This is the lower half of a turning alternator housing, used outdoors; 3,000 a year. Heights run downward from the rotor's middle plane, angles from one common line.

- Bearing: 62 mm outside, from 21 to 37 mm; 2.4 kN radial
- Shaft seal: 55 x 7 mm, changed from outside
- Magnet iron: 208 mm disc, back face at 21.75 mm; eight M4 threads on a 200 mm circle, at 0°, 45° and so on
- Stator, standing still inside: 210.6 mm disc down to 6.75 mm, its 72 mm hub down to 15 mm; the shell must turn clear of both
- Upper shell: 237 mm recess, floor 1.5 mm above the middle plane, outer rim ending 1.5 mm below it; eight M5 threads on a 229 mm circle, from 22.5°
- Blade carrier below: 114 mm recess, eight M8 bolts on a 96 mm circle, from 22.5°

Magnets pull the shells together with 1.1 kN. Four M5 bolts must part them, pushing on upper bosses on a 217 mm circle, from 45°. Stay within 270 mm across.

Three thousand a year, with ribs, bosses and a hollow hub, suits pressure die casting in A380. The faces that locate things are then turned.

The bearing seat is 61.96 mm, a 0.04 mm press fit, since this ring turns. The 55 mm seal bore opens outward with a lead-in. Lands at 104.15 mm radius centre the iron.

The face is 3.25 mm thick behind the iron. Eight 5 mm ribs stiffen it against the 1.1 kN, falling from 13.5 mm high at the hub to about 1 mm at 97 mm radius.

A 236.9 mm spigot enters the upper recess with 0.1 mm play, and the outer seam stays 0.2 mm open for sealant. Rim screw heads sit in counterbores 5.5 mm deep that face down and drain. Four M5 threads, 15 mm long, take the parting bolts.

As cast, the outer wall has 1° of draft and the cored hub 2.5°, so the casting leaves the die. The wall is then turned to 242 mm.

CAD program (CadQuery, mm):

```python
"""Lower shell, drawn upside down: z = 0 is the rotor's middle plane, and +z points down in the product."""

from math import cos, hypot, radians, sin, sqrt, tan

import cadquery as cq

RIM_R, BAND_Z = 121, 16
DISH_R, DISH_Z = 113, 25
HUB_R, HUB_Z = 58, 46.5
REGISTER_R, REGISTER_Z = 57, 40.5  # centres the blade carrier
LUGS, LUG_W, LUG_DRAFT = 8, 17, 4
LUG_TURN = 180 / LUGS
RIB_W, RIB_Z, RIB_R, RIB_SLOPE = 5, 38.5, 97, 17.5
EJECTOR_R, EJECTOR_D = 72, 8.5
WALL, STOCK, DRAFT, CORE_DRAFT = 4, 0.5, 1, 2.5
SPIGOT_R, SPIGOT_Z, SPIGOT_PLAY, SEAM = 118.5, 1.5, 0.05, 0.2  # the seam takes sealant
PARTING = -SPIGOT_Z - STOCK
RIM_SCREW_R, RIM_BOSS_D, RIM_HEAD_D, RIM_HEAD_Z = 114.5, 12, 9.5, 19.5
JACKS, JACK_R, JACK_TURN = 4, 108.5, 45  # M5 x 80 bolts part and close the shells against the magnets' 1.1 kN
JACK_BOSS_D, JACK_Z = 8.6, 10
HUB_WEB, GROOVE_R, GROOVE_W = 3, 32.5, 7
CARRIER_R, CARRIER_BOSS_D, CARRIER_TAP, CARRIER_DRILL = 48, 14, 16, 20  # M8 for the blade arms
TAP_DRILL, CLEAR = {4: 3.3, 5: 4.2, 8: 6.8}, {4: 4.5, 5: 5.5}
BEARING_R = 31
SEAT_R, SEAT_Z, BOSS_Z = BEARING_R - 0.02, 37, 19  # the turning rings are tight, the standing ones slide
SEAL_R = 27.5
SEAL_Z = HUB_Z - 1
LEAD_IN = 0.35
COIL_H = 9.5
RESIN = 2
STATOR_Z = COIL_H / 2 + RESIN
AIR_GAP = 1.5
MAGNET_T = 8
IRON_IN = 52
IRON_OUT = 104
IRON_T = 5.5
IRON_SCREW_R = 100
LAND_R = IRON_OUT + 0.15
IRON_Z = STATOR_Z + AIR_GAP + MAGNET_T
PAD_Z = IRON_Z + IRON_T
IRON_HEAD_D = 9  # flush, so that rain runs off


def turned(*points):
    """A solid of revolution from (radius, height) corners."""
    return cq.Workplane("XZ").polyline(points).close().revolve(360, (0, 0, 0), (0, 1, 0))


def tapped(d, thread, drilled):
    """A tapped hole, down from z = 0."""
    r = TAP_DRILL[d] / 2
    return turned((0, 0), (d / 2, 0), (d / 2, -thread), (r, -thread), (r, -drilled), (0, -drilled - r * tan(radians(31))))


def drafted(plan, z, height, angle):
    """A level plan drawn upward from z; a positive angle narrows it."""
    top = plan(height * tan(radians(angle)))
    return (
        cq.Workplane("XY", origin=(0, 0, z))
        .placeSketch(plan(0), top.moved(cq.Location((0, 0, height))))
        .loft(ruled=True)
    )


def between_lugs(inner, outer, web, inset):
    """The part of a ring that lies between two of the eight webs, drawn in by an inset."""
    half = radians(LUG_TURN)
    tip, far = (web / 2 + inset) / sin(half), 2 * outer
    side = (far - tip) * tan(half)
    x, y = CARRIER_R * cos(half), CARRIER_R * sin(half)
    return (
        cq.Sketch()
        .polygon([(-tip, 0), (-far, side), (-far, -side), (-tip, 0)])
        .circle(outer - inset, mode="i")
        .circle(inner + inset, mode="s")
        .push([(-x, y), (-x, -y)])
        .circle(CARRIER_BOSS_D / 2 + inset, mode="s")
        .reset()
        .vertices()
        .fillet(2 - inset)
    )


def rib_plan(inset):
    """A rib with a round pad for the ejector, drawn in by an inset."""
    w, pad, blend = RIB_W / 2 - inset, EJECTOR_D / 2 - inset, 1.5 + inset
    run = sqrt((pad + blend) ** 2 - (w + blend) ** 2)
    x, y = run * pad / (pad + blend), (w + blend) * pad / (pad + blend)
    start, end = HUB_R - WALL + RIB_W / 2, RIB_R - RIB_W / 2
    outline = (
        cq.Workplane("XY")
        .moveTo(start, -w)
        .lineTo(EJECTOR_R - run, -w)
        .tangentArcPoint((EJECTOR_R - x, -y), relative=False)
        .tangentArcPoint((EJECTOR_R + x, -y), relative=False)
        .tangentArcPoint((EJECTOR_R + run, -w), relative=False)
        .lineTo(end, -w)
        .tangentArcPoint((end, w), relative=False)
        .lineTo(EJECTOR_R + run, w)
        .tangentArcPoint((EJECTOR_R + x, y), relative=False)
        .tangentArcPoint((EJECTOR_R - x, y), relative=False)
        .tangentArcPoint((EJECTOR_R - run, w), relative=False)
        .lineTo(start, w)
        .tangentArcPoint((start, -w), relative=False)
        .close()
    )
    return cq.Sketch().face(outline.val())


def around(tool, turn=0):
    """Eight copies of a tool about the shell's axis."""
    return cq.Workplane("XY").newObject(
        [tool.val().moved(cq.Location((0, 0, 0), (0, 0, 1), turn + i * 360 / LUGS)) for i in range(LUGS)]
    )


def roots(body, r, turn, reach, low):
    """The edges above a height that stay within reach of one of eight upright axes."""
    angles = [radians(turn + i * 360 / LUGS) for i in range(LUGS)]

    def near(edge):
        points = [edge.positionAt(t) for t in (0, 0.5, 1)]
        return points[1].z > low and any(
            all(hypot(p.x - r * cos(a), p.y - r * sin(a)) < reach for p in points) for a in angles
        )

    return body.edges().filter(near)


lean, core = tan(radians(DRAFT)), tan(radians(CORE_DRAFT))
floor, roof, ledge = PAD_Z + STOCK, HUB_Z - WALL, BAND_Z - WALL
rim, inside, boss = RIM_R + 0.4, RIM_R - 5, BEARING_R + 3

recess = drafted(lambda inset: between_lugs(DISH_R + 0.5, RIM_R + 10, LUG_W, inset), BAND_Z, DISH_Z, -LUG_DRAFT)
recess = recess.faces("<Z").edges().fillet(1.2)

# cores out the hub
pocket = drafted(lambda inset: between_lugs(boss + 1.5, HUB_R - WALL, HUB_WEB, inset), floor, roof - floor, CORE_DRAFT)
pocket = pocket.faces(">Z").edges().fillet(0.9)

rib = drafted(rib_plan, DISH_Z, HUB_Z - DISH_Z, 1.5).cut(
    cq.Workplane("XY", origin=(HUB_R, 0, RIB_Z))
    .transformed(rotate=(0, RIB_SLOPE, 0))
    .rect(RIM_R, RIM_R)
    .extrude(HUB_Z)
)

corners = [
    (inside, PARTING), (rim + lean * (DISH_Z - PARTING), PARTING), (rim, DISH_Z), (HUB_R + 0.2, DISH_Z),
    (HUB_R - 0.3, HUB_Z + STOCK), (0, HUB_Z + STOCK), (0, roof), (SEAL_R - 0.8, roof),
    (SEAL_R - STOCK, SEAT_Z - STOCK), (BEARING_R - 1, SEAT_Z - STOCK), (BEARING_R - 0.3, BOSS_Z - STOCK),
    (boss, BOSS_Z - STOCK), (boss + 0.3, floor), (HUB_R - 2, floor), (HUB_R, PAD_Z - STOCK),
    (DISH_R - WALL, PAD_Z - STOCK), (DISH_R - WALL + 0.5, ledge), (inside - core * (ledge - PARTING), ledge),
]
section = (
    cq.Sketch()
    .polygon([*corners, corners[0]])
    .vertices(cq.selectors.BoxSelector((0.1, 0.1, -1), (RIM_R, HUB_Z + 1, 1)))
    .fillet(1)
)
casting = cq.Workplane("XZ").placeSketch(section).revolve(360, (0, 0, 0), (0, 1, 0))
casting = casting.cut(around(recess)).cut(around(pocket))

band = max(casting.faces("%CONE").vals(), key=lambda f: f.Area())
dish = casting.faces("|Z").filter(lambda f: abs(f.Center().z - DISH_Z) < 0.1).val()
casting = casting.newObject(
    [e for e in band.Edges() + dish.outerWire().Edges() if e.Center().z > ledge]
).fillet(0.9)

casting = casting.union(around(rib, LUG_TURN))
casting = roots(casting, HUB_R, LUG_TURN, RIB_W, DISH_Z - 1).fillet(0.8)

# screw bosses
screw_boss = turned((0, PARTING), (RIM_BOSS_D / 2, PARTING), (RIM_BOSS_D / 2 + 0.6, floor + 1), (0, floor + 1))
casting = casting.union(around(screw_boss.translate((RIM_SCREW_R, 0, 0)), LUG_TURN))
casting = roots(casting, RIM_SCREW_R, LUG_TURN, RIM_BOSS_D / 2 + 0.9, 0).fillet(0.8)

# jacking bosses
jack_boss = turned((0, JACK_Z), (JACK_BOSS_D / 2, JACK_Z), (JACK_BOSS_D / 2 + 0.6, floor + 1), (0, floor + 1))
casting = casting.union(around(jack_boss.translate((JACK_R - STOCK, 0, 0))))
casting = roots(casting, JACK_R - STOCK, 0, JACK_BOSS_D / 2 + 0.9, ledge - 0.5).fillet(0.8)

# a groove that thins the bearing's shoulder
groove = cq.Workplane("XZ").moveTo(GROOVE_R, HUB_Z + 1).circle(GROOVE_W / 2).revolve(360, (0, 0, 0), (0, 1, 0))
casting = casting.cut(groove)

# the cuts that both shells share
under, over, beyond = PARTING - 1, HUB_Z + 1, RIM_R + 2
shell = casting.cut(
    turned((0, SEAT_Z), (SEAT_R, SEAT_Z), (SEAT_R, BOSS_Z + 1), (SEAT_R + 0.4, BOSS_Z),
           (IRON_IN, BOSS_Z), (IRON_IN, PAD_Z), (LAND_R, PAD_Z), (LAND_R, -SPIGOT_Z),
           (RIM_R, -SPIGOT_Z), (RIM_R, REGISTER_Z), (REGISTER_R, REGISTER_Z), (REGISTER_R, HUB_Z - 0.5),
           (REGISTER_R - 0.5, HUB_Z), (0, HUB_Z), (0, over), (beyond, over), (beyond, under), (0, under))
)
shell = shell.cut(around(tapped(8, CARRIER_TAP, CARRIER_DRILL).translate((CARRIER_R, 0, HUB_Z)), LUG_TURN))

spigot, shoulder = SPIGOT_R - SPIGOT_PLAY, SPIGOT_Z + SEAM
shell = shell.cut(
    turned((spigot - 1, PARTING), (spigot, PARTING + 1), (spigot, shoulder), (RIM_R + 1, shoulder), (RIM_R + 1, PARTING))
)
shell = shell.cut(turned((0, 0), (SEAL_R, 0), (SEAL_R, SEAL_Z), (SEAL_R + LEAD_IN, HUB_Z), (0, HUB_Z)))

shell = (
    shell.copyWorkplane(cq.Workplane("XY", origin=(0, 0, DISH_Z)))
    .polarArray(IRON_SCREW_R, 0, 360, LUGS)
    .cskHole(CLEAR[4], IRON_HEAD_D, 90, WALL + 1)
    .polarArray(RIM_SCREW_R, LUG_TURN, 360, LUGS)
    .cboreHole(CLEAR[5], RIM_HEAD_D, DISH_Z - RIM_HEAD_Z, DISH_Z - PARTING)
    .polarArray(JACK_R, JACK_TURN, 360, JACKS)
    .hole(5, DISH_Z - JACK_Z + 1)  # M5 jacking threads, plugged in service
)

result = shell
```
